On top of a driverless truck sits a small sensor box, open at the top and back. Its closure also carries the navigation lidar. Origin: centre of the box's floor; x forward.

- Box: 170 long, 140 wide. Side walls 2 thick, top edges at 147; inner faces 136 apart.
- Tapped M4 blocks at x = −70 and 75, y = ±60, level with the wall tops.
- Lidar, 0.9 kg: hangs below the closure at x = 19, on four M4 screws 80 apart each way. Its 68 mm window stands up through it.
- A guard over the lidar stands on two posts at x = −73, y = ±28, held by M5 screws from below.
- The lidar must not shift or tremble as the truck crosses floor joints.
- Lidar and wiring must be reachable.
- Indoors; 200 a year.

Making top and back one piece means that four screws open the box on two sides, and the lidar comes out with its mount. It is an L of 3 mm S235, laser-cut and folded once.

Steadiness matters more than strength for a 0.9 kg sensor. The top rests on the side walls and is screwed down at all four corners, so it can't rock or drum.

The back is 135 wide and passes between the side walls with 0.5 mm each side. It ends 0.5 above the floor, so it never holds the top off its seats. The top is cut to the same width next to the fold.

A 70 mm hole gives the lidar's window 1 mm all round. The post holes come within about 3 mm of the bend, where cut holes would be drawn out of shape, so they are drilled after folding. The front corners are rounded to 4 mm.

The model, in build123d:

```python
"""Head lid."""

from build123d import *

SIDES = (-1, 1)
SHEET_T = 2
HEAD_L = 170
HEAD_W = 140
HEAD_H = 150
LID_T = 3
LID_SCREWS = [(x, y) for x in (-70, 75) for y in (-60, 60)]
LIDAR_X, LIDAR_D, LIDAR_PITCH = 19, 68, 80  # from the head's middle
GUARD_POSTS = [(-73, -28), (-73, 28)]
CUT = Mode.SUBTRACT
CLEAR = {3: 3.4, 4: 4.5, 5: 5.5, 6: 6.6, 8: 9, 10: 11, 12: 13.5}


def grid(w, h, at=(0, 0)):
    return [(at[0] + i * w / 2, at[1] + j * h / 2) for i in SIDES for j in SIDES]


def contour(corners, mode=Mode.ADD):
    """Adds a polygon to the open sketch; a third number rounds that corner."""
    area = sum(a[0] * b[1] - b[0] * a[1] for a, b in zip(corners, corners[1:] + corners[:1]))
    with BuildSketch(mode=Mode.PRIVATE) as flat:
        Polygon(*[c[:2] for c in corners[:: 1 if area > 0 else -1]], align=None)
        for c in corners:
            if len(c) > 2:
                fillet(flat.vertices().sort_by_distance((c[0], c[1], 0))[0], c[2])
    add(flat.sketch, mode=mode)


def folded(line, t, r):
    """The corners of a strip t thick along a middle line, bent at inner radius r (or at a point's own third number)."""
    points = [Vector(p[:2]) for p in line]
    ways = [(b - a).normalized() for a, b in zip(points, points[1:])]
    flanks = []
    for side in SIDES:
        flank = []
        for p, given, a, b in zip(points, line, ways[:1] + ways, ways + ways[-1:]):
            q = p + Vector(-(a + b).Y, (a + b).X) * (side * t / 2 / (1 + a.dot(b)))
            turn, inner = a.cross(b).Z * side, given[2] if len(given) > 2 else r
            flank.append((q.X, q.Y) if abs(turn) < 1e-9 else (q.X, q.Y, inner if turn > 0 else inner + t))
        flanks += flank[::side]
    return flanks


def block(xs, ys, zs, mode=Mode.ADD):
    with Locations((sum(xs) / 2, sum(ys) / 2, sum(zs) / 2)):
        Box(*(abs(b - a) for a, b in (xs, ys, zs)), mode=mode)


def barrel(d, z0, z1, points=((0, 0),), mode=Mode.ADD):
    with Locations(*[(x, y, (z0 + z1) / 2) for x, y in points]):
        Cylinder(d / 2, abs(z1 - z0), mode=mode)


x, top, half = LID_T / 2 - HEAD_L / 2, HEAD_H - LID_T / 2, HEAD_W / 2
with BuildPart() as lid:
    with BuildSketch(Plane.XZ):
        contour(folded([(HEAD_L / 2, top), (x, top), (x, 0.5)], LID_T, LID_T))
    extrude(amount=half, both=True)
    fillet(lid.edges().filter_by(Axis.Z).group_by(Axis.X)[-1], 2 * SHEET_T)
    for s in SIDES:  # the back passes between the sides
        block((-HEAD_L, x + 8), (s * (half - SHEET_T - 0.5), s * HEAD_W), (-1, HEAD_H + 1), CUT)
    barrel(LIDAR_D + 2, top - 3, top + 3, [(LIDAR_X, 0)], CUT)
    barrel(CLEAR[4], top - 3, top + 3, grid(LIDAR_PITCH, LIDAR_PITCH, (LIDAR_X, 0)) + LID_SCREWS, CUT)
    barrel(CLEAR[5], top - 3, top + 3, GUARD_POSTS, CUT)

result = lid.part
```
